We need 60 upper covers a year for an inspection robot, to IP54 and from -10 to 60 °C, with x forward and y sideways from the camera mast's axis and z up from the floor. The cover rests on two frame rails with tops at z 588.5, screwed with M5 at x -245, 0 and 180, y ±162, and its lower edge presses a foam strip 12 mm wide, squeezed to 5.8 mm, just inside the edge of a ledge that is 550 mm wide from x -429 to 308, narrows to 284 mm at x 459, and climbs from z 405 to 436 between x 245 and 302. A 128 mm mast plate and, at x 213, a bar 20 by 132 mm pass through the top, and foam on plates below seals against its underside round both; air leaves at the back through a 240 by 70 mm filter, plugs near x -310 need a hand's access under a 320 by 120 mm lid, which lies on foam and is held by eight M4 rivet nuts in the cover, and light fairings, lamps and sensors get their holes from their own drawings.

A cover nearly 0.9 m long at 60 a year suits vacuum forming: one tool with a single face, and no press mould. ABS forms well and takes paint.

The form decides the shape. All side walls lean 3 degrees so that the shell leaves its tool, the edges are rounded to 10 mm, and nothing undercuts the draw of about 180 mm. The wall is drawn as an even 3.5 mm, which puts the deck's top at z 592. Forming stretches the sheet to about 1.7 times its area, so it starts 6 mm thick and 3.5 mm is the mean. The tool is male: it keeps the inside true, where the rails bear, and the deck comes out thicker than the side walls. Flat facets give each fitting a plane seat.

The router trims the lower edge to follow the ledge, 5.8 mm above it, with the step up at the nose. It also cuts the 132 mm hole for the mast plate, a slot with 3 mm of room round the bar, and a rear opening of about 79 by 284 mm, seen from above, for a hand. Fourteen 25 mm holes in the back let the air out. Six 7 mm holes take the rail screws, with play for a formed part; a sealing washer 15 mm wide under each head keeps them covered and tight.

The model, in build123d:

```python
"""Shell."""

import math
from functools import cache
from itertools import pairwise
from build123d import *

TUB_T = 4
TUB_TOP = 401
LID_Z = TUB_TOP + TUB_T
RAIL_Y = 162
SHELL_WALL = 3.5
SHELL_R = 10
SHELL_DRAFT = 3
APRON_Z = 436
SEAL_SET = 5.8
RIM_Z, NOSE_RIM_Z, RIM_RISE_X = LID_Z + SEAL_SET, APRON_Z + SEAL_SET, (243, 300)
SHOULDER_X, SHOULDER_Y, SHOULDER_Z = 303, 268, 508
DECK_X, DECK_Y, DECK_Z, DECK_CORNER_X = (-295, 315), 194, 592, 250
NOSE_X, NOSE_Y, BROW, TAIL = 452, 139, (428, 558), (-420, 548)
ANTENNA_X = (-235, -193)
PLINTH_X = (-131, 83)
LIDAR_X = 213
LIDAR_PAD = (20, 132, 32)
LIDAR_LEAD = -34
GAS_X = -237
RIB_X = (-353, -90, 172)
BEZEL_Z = 472
LAMP_OFFSET = 40
SONAR_Y = 80
MARKER = (-407, 440)
TAIL_HATCH = (320, 120)
TAIL_HATCH_X = -355
HATCH_LAP = 18
HATCH_NUT_D = 6
OUTLET, OUTLET_Z, OUTLET_D, OUTLET_PITCH = (240, 70, 9), 490, 25, 30  # the air leaves through the shell's back
RAIL_Z = DECK_Z - SHELL_WALL
FOOT_D = 128
CLEAR = {3: 3.4, 4: 4.5, 5: 5.5, 6: 6.6, 8: 9}
CUT = Mode.SUBTRACT
X, Y, Z = Vector(1, 0, 0), Vector(0, 1, 0), Vector(0, 0, 1)
SIDES = (-1, 1)  # right, left


def outline(corners, plane=Plane.XY):
    """A sketch through corners (u, v), or (u, v, radius) where they are rounded."""
    points, edges, spans = [Vector(*c[:2]) for c in corners], [], []
    for k, (p, c) in enumerate(zip(points, corners)):
        radius = c[2] if len(c) > 2 else 0
        a, b = (points[k - 1] - p).normalized(), (points[(k + 1) % len(points)] - p).normalized()
        half = math.acos(max(-1, min(1, a.dot(b)))) / 2
        back = radius / math.tan(half) if radius else 0
        spans.append((p + a * back, p + b * back))
        if radius:
            edges.append(Edge.make_three_point_arc(spans[-1][0], p + (a + b).normalized() * (radius / math.sin(half) - radius), spans[-1][1]))
    edges += [Edge.make_line(a[1], b[0]) for a, b in pairwise(spans + spans[:1]) if (a[1] - b[0]).length > 1e-6]
    return Face(Wire(edges)).moved(plane.location)


def rectangle(u0, u1, v0, v1, radius=0):
    return [(u0, v0, radius), (u1, v0, radius), (u1, v1, radius), (u0, v1, radius)]


def prism(corners, start, end, plane=Plane.XY, mode=Mode.ADD):
    """Extrudes a sketch from start to end along its plane's normal."""
    extrude(outline(corners, plane.offset(start)), end - start, dir=plane.z_dir, mode=mode)


def boss(seats, d, start, end, mode=Mode.ADD):
    with Locations(*[at * Pos(0, 0, (start + end) / 2) for at in seats]):
        Cylinder(d / 2, abs(end - start), mode=mode)


def holes(seats, d, depth, above=0):
    boss(seats, d, -depth, above, CUT)


def seat(origin, out, along=None):
    """A place whose z points out of the work."""
    return Plane(origin=origin, x_dir=along, z_dir=out).location


def up(z):
    return Pos(0, 0, z)


def each(places, *locals_):
    return [at * local for at in places for local in locals_]


def circle(count, pcd, z=0, start=45):
    return [Rot(0, 0, start + 360 * k / count) * Pos(pcd / 2, 0, z) for k in range(count)]


def square(u, v, z=0):
    return [Pos(a * u / 2, b * v / 2, z) for a in SIDES for b in SIDES]


def side_line(a, b):
    """A facet that shows as the line from a to b (x, z) from the side."""
    return (a[0], 0, a[1]), (a[0], 1, a[1]), (b[0], 0, b[1])


def end_line(a, b):
    """A facet that shows as the line from a to b (y, z) from the front."""
    return (0, *a), (1, *a), (0, *b)


def level(z):
    return side_line((0, z), (1, z))


def facet_plane(facet, inside, side=1):
    a, b, c = (Vector(x, side * y, z) for x, y, z in facet)
    out = (b - a).cross(c - a).normalized()
    return Plane(a, z_dir=out if out.dot(a - Vector(inside[0], side * inside[1], inside[2])) > 0 else -out)


def faceted(facets, inside, radius, inset=0, sides=SIDES):
    """The body that its facets close round a point inside, with rounded edges; with an inset, its room."""
    body = Solid.make_box(2000, 2000, 2000, Plane((-1000, -1000, -500)))
    for facet in facets:
        for side in sides:
            plane = facet_plane(facet, inside, side)
            if side > 0 or abs(plane.z_dir.Y) > 1e-6:
                body = body.split(plane.offset(-radius), Keep.BOTTOM)
    return body.offset_3d([], radius - inset, kind=Kind.ARC) if radius > inset else body


LEAN = 100 * math.tan(math.radians(SHELL_DRAFT))
CORNER_EDGE = (SHOULDER_X, SHOULDER_Y, SHOULDER_Z), (NOSE_X, NOSE_Y, SHOULDER_Z)
CORNER_OUT = Z.cross(Vector(CORNER_EDGE[1]) - Vector(CORNER_EDGE[0])).normalized()
SHELL_INSIDE = (0, 0, SHOULDER_Z)
SHELL = {
    "deck": level(DECK_Z),
    "shoulder": end_line((SHOULDER_Y, SHOULDER_Z), (DECK_Y, DECK_Z)),
    "side": end_line((SHOULDER_Y, SHOULDER_Z), (SHOULDER_Y + LEAN, SHOULDER_Z - 100)),
    "cheek": (*CORNER_EDGE, (DECK_CORNER_X, DECK_Y, DECK_Z)),
    "corner": (*CORNER_EDGE, tuple(Vector(CORNER_EDGE[0]) + CORNER_OUT * LEAN - Z * 100)),
    "bonnet": side_line((DECK_X[1], DECK_Z), BROW),
    "brow": side_line(BROW, (NOSE_X, SHOULDER_Z)),
    "front": side_line((NOSE_X, SHOULDER_Z), (NOSE_X + LEAN, SHOULDER_Z - 100)),
    "tail": side_line((DECK_X[0], DECK_Z), TAIL),
    "rear": side_line(TAIL, (TAIL[0] - LEAN, TAIL[1] - 100)),
    "open bottom": level(RIM_Z - 50),
}


def on_shell(facet, point, side=1, along=None):
    """The seat on a facet of the shell that lies nearest to a point (given for the left side)."""
    plane, point = facet_plane(SHELL[facet], SHELL_INSIDE, side), Vector(point[0], side * point[1], point[2])
    return seat(point - plane.z_dir * (point - plane.origin).dot(plane.z_dir), plane.z_dir, along)


def on_shoulder(x, rise, side=1):
    """x along the shoulder, and `rise` up its slope."""
    slope = Vector(0, DECK_Y - SHOULDER_Y, DECK_Z - SHOULDER_Z).normalized()
    return on_shell("shoulder", tuple(Vector(x, SHOULDER_Y, SHOULDER_Z) + slope * rise), side, X)


DECK_SCREWS_X = (-245, 0, 180)
POD_SEATS = {s: [on_shoulder(x, rise, s) for x, rise in ((-262, 50), (-150, 80), (-62, 50))] for s in SIDES}
FIN_SEATS = {s: [on_shoulder(x, rise, s) for x, rise in ((-300, 80), (-375, 40))] for s in SIDES}
ANTENNA_LEADS = {s: [on_shoulder(x, 75, s) for x in ANTENNA_X] for s in SIDES}
RIB_SEATS = {s: [[on_shell("side", (x, SHOULDER_Y, z), s) for z in (432, 462)] for x in RIB_X] for s in SIDES}
PLINTH_SEATS = [[Pos(x, s * y, DECK_Z) for x, y in pair for s in SIDES] for pair in (((-114, 108), (-20, 108)), ((14, 108), (250, 66)))]
GAS_FRAME, GAS_HOLES = Pos(GAS_X, 0, DECK_Z), circle(3, 80, start=0)
CORNER_MID = (Vector(CORNER_EDGE[0]) + Vector(CORNER_EDGE[1])) / 2
LAMP_BEZELS = [on_shell("corner", (CORNER_MID.X, CORNER_MID.Y, BEZEL_Z), s, Vector(SHOULDER_X - NOSE_X, s * (SHOULDER_Y - NOSE_Y), 0)) for s in SIDES]
LAMP_HOLE, LAMP_BEZEL_SCREW = Pos(LAMP_OFFSET, 0, 0), Pos(-60, 0, 0)
NOSE_BEZEL, NOSE_SONARS = on_shell("front", (NOSE_X, 0, BEZEL_Z), 1, Y), [Pos(s * SONAR_Y, 0, 0) for s in SIDES]
TAIL_FALL = (DECK_Z - TAIL[1]) / (DECK_X[0] - TAIL[0])
HATCH_FRAME = on_shell("tail", (TAIL_HATCH_X, 0, DECK_Z + TAIL_FALL * (TAIL_HATCH_X - DECK_X[0])), 1, Y)
HATCH_HOLES = [at for share in (1, 1 / 3) for at in square(share * (TAIL_HATCH[0] - HATCH_LAP), TAIL_HATCH[1] - HATCH_LAP)]
OUTLET_FRAME, OUTLET_SCREWS = on_shell("rear", (TAIL[0], 0, OUTLET_Z), 1, Y), square(OUTLET[0] - 14, OUTLET[1] - 14)
OUTLET_HOLES = [Pos(k * OUTLET_PITCH, s * OUTLET_PITCH / 2) for k in range(-3, 4) for s in SIDES]
MARKERS = [on_shell("side", (MARKER[0], SHOULDER_Y, MARKER[1]), s, X) for s in SIDES]
GROMMETS = [Pos(LIDAR_X + LIDAR_LEAD, 0, DECK_Z), Pos(PLINTH_X[0] + 35, 0, DECK_Z), *ANTENNA_LEADS[-1], *ANTENNA_LEADS[1]]
DECK_SEATS = [Pos(x, s * RAIL_Y, DECK_Z) for s in SIDES for x in DECK_SCREWS_X]
SIDE_VIEW = Plane.XZ
PEDESTAL_HOLE_D = FOOT_D + 4


def round_pad(margin, x=0):
    return rectangle(x - LIDAR_PAD[0] / 2 - margin, x + LIDAR_PAD[0] / 2 + margin, -LIDAR_PAD[1] / 2 - margin, LIDAR_PAD[1] / 2 + margin, margin + 3)


@cache
def shell_skin(inset=0):
    return faceted(SHELL.values(), SHELL_INSIDE, SHELL_R, inset)


def shell_holes():
    """Each size of hole that is drilled in the shell, with its seats."""
    fixings = [at for s in SIDES for at in POD_SEATS[s] + FIN_SEATS[s] + sum(RIB_SEATS[s], [])]
    return {
        CLEAR[4]: fixings + sum(PLINTH_SEATS, []) + each([GAS_FRAME], *GAS_HOLES) + each(LAMP_BEZELS, LAMP_BEZEL_SCREW) + each([OUTLET_FRAME], *OUTLET_SCREWS),
        HATCH_NUT_D: each([HATCH_FRAME], *HATCH_HOLES),
        7: DECK_SEATS,
        10.2: MARKERS,
        16: [GAS_FRAME, *GROMMETS],
        18.5: each([NOSE_BEZEL], *NOSE_SONARS),
        22.5: each(LAMP_BEZELS, LAMP_HOLE),
        OUTLET_D: each([OUTLET_FRAME], *OUTLET_HOLES),
    }


LIDAR_SLOT = round_pad(3, LIDAR_X)
HATCH_HALF = ((TAIL_HATCH[1] / 2 - HATCH_LAP) / math.hypot(1, TAIL_FALL), TAIL_HATCH[0] / 2 - HATCH_LAP)  # of its opening, seen from above
HATCH_OPENING = rectangle(TAIL_HATCH_X - HATCH_HALF[0], TAIL_HATCH_X + HATCH_HALF[0], -HATCH_HALF[1], HATCH_HALF[1], 6)


@cache
def make_shell():
    with BuildPart() as part:
        add(shell_skin())
        add(shell_skin(SHELL_WALL), mode=CUT)
        prism([(-500, 300), (500, 300), (500, NOSE_RIM_Z), (RIM_RISE_X[1], NOSE_RIM_Z), (RIM_RISE_X[0], RIM_Z), (-500, RIM_Z)], -300, 300, SIDE_VIEW, CUT)
        holes([up(DECK_Z)], PEDESTAL_HOLE_D, SHELL_WALL + 1, 1)
        prism(LIDAR_SLOT, RAIL_Z - 1, DECK_Z + 1, mode=CUT)
        prism(HATCH_OPENING, TAIL[1] - 10, DECK_Z, mode=CUT)
        for d, seats in shell_holes().items():
            holes(seats, d, SHELL_WALL + 0.5, 0.5)
    return part.part


result = make_shell()
```
